You design the front half of a truck tiller's head. It closes against a rear half on the arm's middle plane. Datum: arm axis x 0, h along the arm from its pivot, depth out of the middle plane.

- Arm: 60 wide, 25 deep, ends at h 304.
- Steel grip tubes, 22 across, take the hand's load. They run from (±96, 392) round (±196, 386), (±164, 278) and (±100, 258) to the arm at h 258, with 44 mm bends.
- Throttle shaft: 8 mm, across at h 394. Its wheels fill x 41 to 69.
- Push button cap on the top end, h 437: 4 mm hinge pin at h 412, depth 19; two tabs at x ±27, 2.6 thick and 11.6 wide, which swing 9° and at rest stop against this half; switch neck 16 square on the axis.
- Tapping screws: 4.2 mm into the rear half at (±126, 286) and (±20, 424); 2.9 mm from it at (±85, 393).

Hands grip it all day, indoors, and it gets knocked. Stay within 40 mm depth. 300 a year.

The tubes carry the load, so this half is a skin that must feel good, survive knocks and locate small parts. I mould it in PA6-GF30, which is tough and stiff; bosses, slots and the throttle shaft's half-holes then come with the skin. At 300 a year the tool weighs on the price.

The general wall is 3 mm. The grips are 28 mm across with 0.6 mm of play round the tube, which leaves 2.7 mm of wall there. The middle is a pod 76 wide and 36 deep, and flat wings tie it to the grips. Blends of 1.5 mm soften the corners where they meet.

Everything must open toward the middle plane: the side walls of pod and wings have 2° of draft, and the windows for arm and tabs widen by 3° a side, so the mould shuts on sloping faces. The arm has at least 0.2 mm of room at each side.

Cored bosses take the screws. Only the hinge pin's holes run across the mould's pull, so they are drilled afterwards.

The grips' end walls at x ±73 and the sides of the switch neck's slot would drag in the mould if they stood upright. So the end walls lean by 2°, inside and out, and the slot widens by 3° a side, from 16.2 mm at its floor to 17 mm at the middle plane; at the floor the neck still has only 0.1 mm at each side.

The grips end 4 mm from the throttle wheels, where thumbs work all day and would feel a square rim, so I round it by 2 mm. I ask the rear half's designer for the same 2 mm on that half's rims, or their corners stand out by 0.8 mm at the joint.

The part in build123d (millimetres):

```python
"""Front shell."""

import math
from functools import cache
from build123d import *

SIDES = (1, -1)  # right, left
TILLER_W = 60
TILLER_D = 50
POD_X, POD_Z, POD_H, SHELL_WALL, SHELL_DRAFT = 38, 36, (210, 437), 3, 2
SHUT_OFF, ARM_PLAY = 3, 0.4  # the lean of the faces on which the shells' moulds shut in a window; the shells' room round the arm
GRIP_R, GRIP_H, GRIP_END, GRIP_BEND, WING_Z = 14, 394, 73, 44, 22
GRIP_CORNERS = ((196, GRIP_H - 8), (164, 278), (100, 258))
GRIP_CORE = 22
GRIP_CORE_PLAY = 0.6
GRIP_SCREW_X = 85
GRIP_RIM = 2  # rounds the rim of each grip's end, beside the throttle wheel
on_grip = lambda x: (x, GRIP_H + (GRIP_CORNERS[0][1] - GRIP_H) * (x - GRIP_END) / (GRIP_CORNERS[0][0] - GRIP_END))
WING_SCREW = (126, 286)
POD_SCREW = (20, 424)
THROTTLE_X = 41
BELLY_HINGE = (-19, 412)
BELLY_SWING = 9
BELLY_PIN = 4
BELLY_TAB_X = 27
BELLY_TAB = (2.6, 11.6)


def outline(*corners, mode=Mode.ADD):
    """Draws a closed outline through corners (u, v) or (u, v, radius)."""
    with BuildSketch() as shape:
        Polygon(*(c[:2] for c in corners), align=None)
        for u, v, radius in (c for c in corners if len(c) > 2):
            fillet(shape.vertices().sort_by_distance((u, v, 0))[0], radius)
    add(shape.sketch, mode=mode)


def mirrored(*corners):
    """The corners of a right half, followed by those of the left half."""
    return (*corners, *((-c[0], *c[1:]) for c in reversed(corners)))


def window(u0, v0, u1, v1, radius, mode=Mode.SUBTRACT):
    with Locations(((u0 + u1) / 2, (v0 + v1) / 2)):
        RectangleRounded(abs(u1 - u0), abs(v1 - v0), radius, mode=mode)


def at(point, axis=(0, 0, 1), x=None):
    return Plane(point, x_dir=x, z_dir=axis).location


def drill(d, depth, *places):
    """Holes that go down the z axis of each place."""
    with Locations(*places):
        Cylinder(d / 2, depth, align=(Align.CENTER, Align.CENTER, Align.MAX), mode=Mode.SUBTRACT)


def both(point):
    return [(s * point[0], *point[1:]) for s in SIDES]


def blend(body, limb, radius):
    """Adds a limb to a moulding that parts at z = 0, and rounds the corner where they meet."""
    before = body.part
    add(limb)
    fillet(new_edges(before, limb, combined=body.part).filter_by(lambda e: e.center().Z > 0.1), radius)


@cache
def tiller_half(inset):
    """One half of the solid head less inset all round: x across, y along the arm, z out of the parting."""
    r = (GRIP_CORE + GRIP_CORE_PLAY) / 2 if inset else GRIP_R
    end = Vector(*on_grip(GRIP_END + inset))
    lean = (Vector(*GRIP_CORNERS[0]) - end).normalized() - Vector(0, 0, math.tan(math.radians(SHELL_DRAFT)))
    with BuildPart() as side:
        with BuildLine() as path:  # starts 1 early, and is cut back to the leaning end wall
            FilletPolyline(on_grip(GRIP_END + inset - 1), *GRIP_CORNERS, radius=GRIP_BEND)
        with BuildSketch(Plane(path.line @ 0, x_dir=(0, 0, 1), z_dir=path.line % 0)):
            Circle(r)
            split(bisect_by=Plane.YZ)
        sweep(path=path.line)
        split(bisect_by=Plane(end, z_dir=lean), keep=Keep.TOP)
        fillet(side.faces().sort_by_distance(end + Vector(0, 0, r / 2))[0].edges().sort_by(Axis.Z)[-1], SHELL_WALL / 2 if inset else GRIP_RIM)
    with BuildPart() as wing:
        with BuildSketch() as plan:
            outline((0, 383, 30), (-166, 290, 20), (-118, 242, 80), (0, 226, 200), (118, 242, 80), (166, 290, 20))
            if inset:
                offset(amount=-inset)
        extrude(amount=WING_Z - inset, taper=SHELL_DRAFT)
        fillet(wing.edges().group_by(Axis.Z)[-1], 13 - inset)
    with BuildPart() as half:
        with BuildSketch():
            window(inset - POD_X, POD_H[0] + inset, POD_X - inset, POD_H[1] - inset, 10 - inset, Mode.ADD)
        extrude(amount=POD_Z - inset, taper=SHELL_DRAFT)
        fillet(half.edges().group_by(Axis.Z)[-1], 7 - inset)
        for limb in (wing.part, side.part, side.part.mirror(Plane.YZ)):
            blend(half, limb, SHELL_WALL / 2 + inset)
    return half.part


def shell_boss(d, height, *points):
    """Bosses that stand from height up into the shell's wall."""
    for x, y, top in points:
        with Locations((x, y, height)):
            Cone(d / 2, d / 2 + (top - height) * math.tan(math.radians(0.75)), top - height, align=(Align.CENTER, Align.CENTER, Align.MIN))


SHELL_SCREWS, GRIP_SCREWS = [*both((*WING_SCREW, WING_Z)), *both((*POD_SCREW, POD_Z))], both(on_grip(GRIP_SCREW_X))
BELLY_LOW = POD_H[1] + 1
BELLY_REST = Pos(0, *BELLY_HINGE) * Rot(BELLY_SWING, 0, 0) * Pos(0, -BELLY_HINGE[0], BELLY_LOW - BELLY_HINGE[1])  # swings the cap about its pin from pressed to rest; y is minus the depth here
BELLY_SLOT = -(BELLY_REST * Pos(0, BELLY_HINGE[0] - BELLY_TAB[1] / 2, -0.7)).position.Y  # the tabs rest against the slots' ends


def shell_windows(h, half, top, radius, *middles):
    """The sketch of windows in an end wall of the pod, which widen toward the parting."""
    with BuildSketch(Plane.XZ.offset(-h)) as windows:
        for x in middles:
            outline(*((x + c[0], *c[1:]) for c in mirrored((half + top * math.tan(math.radians(SHUT_OFF)), 0), (half, top, radius))))
    return windows.sketch


def arm_window():
    return shell_windows(POD_H[0], (TILLER_W + ARM_PLAY) / 2, TILLER_D / 2 + ARM_PLAY, 5, 0)


def tab_windows():
    """The belly cap's tabs swing in these slots."""
    return shell_windows(POD_H[1], BELLY_TAB[0] / 2 + 0.5, BELLY_SLOT, 0.4, BELLY_TAB_X, -BELLY_TAB_X)


def tiller_shell():
    outside, inside, opening = tiller_half(0), tiller_half(SHELL_WALL), arm_window()
    with BuildPart() as shell:
        add(outside)
        add(inside, mode=Mode.SUBTRACT)
        extrude(opening, 2 * SHELL_WALL, both=True, mode=Mode.SUBTRACT)
        with BuildSketch(Plane.XZ.offset(-POD_H[1])):  # the belly switch's neck; its slot widens toward the parting
            outline(*mirrored((8.1 + 8.1 * math.tan(math.radians(SHUT_OFF)), 0), (8.1, 8.1)))
        extrude(amount=2 * SHELL_WALL, both=True, mode=Mode.SUBTRACT)
        drill(8.5, 2 * THROTTLE_X, at((THROTTLE_X, GRIP_H, 0), (1, 0, 0)))  # the throttle's shaft runs in the pod, and ends short of the grips
        shell_boss(9.5, 0, *((x, y, z - 2) for x, y, z in SHELL_SCREWS), *((*p, GRIP_R - 2) for p in GRIP_SCREWS))
    return shell.part


def cored(d, *spans):
    """Holes that have the diameter d at z = top and open toward z = low, by their core pins' draft."""
    for x, y, low, top in spans:
        with Locations((x, y, low)):
            Cone(d / 2 + (top - low) * math.tan(math.radians(0.55)), d / 2, top - low, align=(Align.CENTER, Align.CENTER, Align.MIN), mode=Mode.SUBTRACT)


def front_shell_moulding():
    blank, slots = tiller_shell(), tab_windows()
    with BuildPart() as shell:
        add(blank)
        cored(4.4, *((x, y, 0, z) for x, y, z in SHELL_SCREWS))
        cored(2.1, *((*p, 0, GRIP_R - SHELL_WALL) for p in GRIP_SCREWS))
        with BuildSketch(Plane.XY.offset(POD_Z)):  # a recess, 1 deep, in the pod's face
            window(-POD_X + 8.5, GRIP_H - 6, POD_X - 8.5, GRIP_H + 18, 2, Mode.ADD)
        extrude(amount=-1, taper=10, mode=Mode.SUBTRACT)
        extrude(slots, 2 * SHELL_WALL, both=True, mode=Mode.SUBTRACT)
    return shell.part


moulding = front_shell_moulding()
with BuildPart() as shell:
    add(moulding)
    drill(BELLY_PIN, 2 * POD_X, at((POD_X, BELLY_HINGE[1], -BELLY_HINGE[0]), (1, 0, 0)))

result = shell.part
```
